This plate closes the underside of a quadcopter's body and clamps four arms, each 11 mm wide, against a plate above. We need 3,000 a year.

Datum: centre of thrust, x right, y to the tail. M3 screws enter from below:
- Front arms, running out and forward at 10.5° to x: (±5.5, −71.2), (±14, −72.7), (±45.6, −78.6).
- Rear arms, running out and back at 36°: (±5.5, 8.8), (±14, 15), (±43.4, 36.3).
- Two nose plates standing on top: (±13.5, −113.5) and (±13.5, −86).

A 2 mm key must reach screws above the plate at (±15.25, −43.25) and (±15.25, −12.75). A camera 20 mm wide swings down to within 0.3 mm of the upper face near y = −112.

At full throttle each arm's root presses down with about 60 N. The ground is 9 mm below the plate. Keep it light.

The plate has to spread the roots' 60 N between the arm screws and carry the nose, all in one plane. So it is a flat part routed from 3 mm phenolic laminate, with no tooling to pay for.

Four fingers follow the arms and end 6 mm beyond the outer screws, so each arm is backed past its last hole. Their ends are chamfered. Between the fingers the body is 41.6 mm wide.

All holes are 3.2 mm, including the four that only pass the key. A window 20.8 × 11 mm opens the plate under the camera. A second, 16 × 50 mm, lies between the key holes and saves about 3 g.

Corners have a radius of 1.7 mm, so a 3 mm cutter reaches them all. The thinnest edge is 1.4 mm, outside the nose screws, and a hard nose landing will find it first.

CAD program (FreeCAD, mm):

```python
"""Bottom plate."""

import math
import FreeCAD as App
import Part
from FreeCAD import Vector

FRONT_HALF, REAR_HALF, MOTOR_Y = 139.5, 125.5, 96
FRONT_SWEEP, REAR_SWEEP = 10.5, 36
ARM_W = 11
PLATE_T = 3
M3_CLEAR = 3.2
POST_X, ROOT_SCREW_X = 14, 5.5  # where two of an arm's screws stand from the centre line
FRONT = dict(half=FRONT_HALF, y=-MOTOR_Y, sweep=FRONT_SWEEP, lobe=89.5)
REAR = dict(half=REAR_HALF, y=MOTOR_Y, sweep=REAR_SWEEP, lobe=95.5)
LOBE_SCREW, LOBE_CHAMFER = 6, 2.5
WAIST_X, NOSE_X, NOSE_Y, PLATE_CORNER = 20.8, 16.5, -120.5, 1.7
CAMERA_WINDOW = [(10.4, -112), (10.4, -101)]  # room for the camera to tilt
BELLY_WINDOW = [(4, -56), (8, -50), (8, -10), (4, -6)]
CAGE_SCREW_X = 13.5
CAGE_FOOT_SCREWS = (-113.5, -86)
STACK_Y = -28
STACK_PITCH = 30.5


def outline(points, radius):
    """A polygon with rounded corners."""
    corners = [Vector(x, y, 0) for x, y in points]
    arcs = []
    for before, corner, after in zip([corners[-1], *corners[:-1]], corners, [*corners[1:], corners[0]]):
        back, ahead = (before - corner).normalize(), (after - corner).normalize()
        half_angle = back.getAngle(ahead) / 2
        setback = radius / math.tan(half_angle)
        middle = (back + ahead).normalize() * (radius / math.sin(half_angle) - radius)
        arcs.append((corner + back * setback, corner + middle, corner + ahead * setback))
    edges = []
    for arc, following in zip(arcs, [*arcs[1:], arcs[0]]):
        edges.append(Part.Arc(*arc).toShape())
        edges.append(Part.LineSegment(arc[2], following[0]).toShape())
    return Part.Face(Part.Wire(edges))


def both_sides(half):
    """A right half outline, completed by its mirror image."""
    return [*half, *((-x, y) for x, y in half[::-1] if x)]


def pairs(*points):
    return [(side * x, y) for x, y in points for side in (-1, 1)]


def square(pitch, y=0):
    return pairs((pitch / 2, y - pitch / 2), (pitch / 2, y + pitch / 2))


def on_arm(arm, inward, aside=0):
    """(x, y) of a point on a right-hand arm, measured inward from its motor and aside toward the tail."""
    way = math.copysign(1, arm["y"])
    c, s = math.cos(math.radians(arm["sweep"])), way * math.sin(math.radians(arm["sweep"]))
    return arm["half"] - inward * c - aside * s, arm["y"] - inward * s + aside * c


def reach(arm, x, aside=0):
    """How far inward from its motor that line of an arm comes to x."""
    return (on_arm(arm, 0, aside)[0] - x) / math.cos(math.radians(arm["sweep"]))


def at_x(arm, x, aside=0):
    return on_arm(arm, reach(arm, x, aside), aside)


def lobe(arm, from_x, to_x):
    """A plate's finger over an arm's root, from its front edge round to its rear edge."""
    w, end = ARM_W / 2, arm["lobe"]
    return [at_x(arm, from_x, -w), on_arm(arm, end + 2 * LOBE_CHAMFER, -w), on_arm(arm, end, LOBE_CHAMFER - w), on_arm(arm, end, w - LOBE_CHAMFER), on_arm(arm, end + 2 * LOBE_CHAMFER, w), at_x(arm, to_x, w)]


ARM_POSTS = pairs(at_x(FRONT, POST_X), at_x(REAR, POST_X))
PRESS_NUTS = pairs(*(p for arm in (FRONT, REAR) for p in (on_arm(arm, arm["lobe"] + LOBE_SCREW), at_x(arm, ROOT_SCREW_X))))
STACK_SCREWS = square(STACK_PITCH, STACK_Y)
CAGE_FEET = pairs(*((CAGE_SCREW_X, y) for y in CAGE_FOOT_SCREWS))


def drill_through(shape, points, diameter):
    return shape.cut([Part.makeCylinder(diameter / 2, 3 * PLATE_T, Vector(x, y, -PLATE_T)) for x, y in points])


edge = [(NOSE_X, NOSE_Y), *lobe(FRONT, NOSE_X, WAIST_X), *lobe(REAR, WAIST_X, POST_X / 2)]
part = outline(both_sides(edge), PLATE_CORNER).extrude(Vector(0, 0, PLATE_T))
for window in (CAMERA_WINDOW, BELLY_WINDOW):
    part = part.cut(outline(both_sides(window), PLATE_CORNER).extrude(Vector(0, 0, PLATE_T)))
part = drill_through(part, [*ARM_POSTS, *PRESS_NUTS, *CAGE_FEET], M3_CLEAR)
part = drill_through(part, STACK_SCREWS, M3_CLEAR)  # the key reaches the stack screws

result = part
Part.show(result)
```
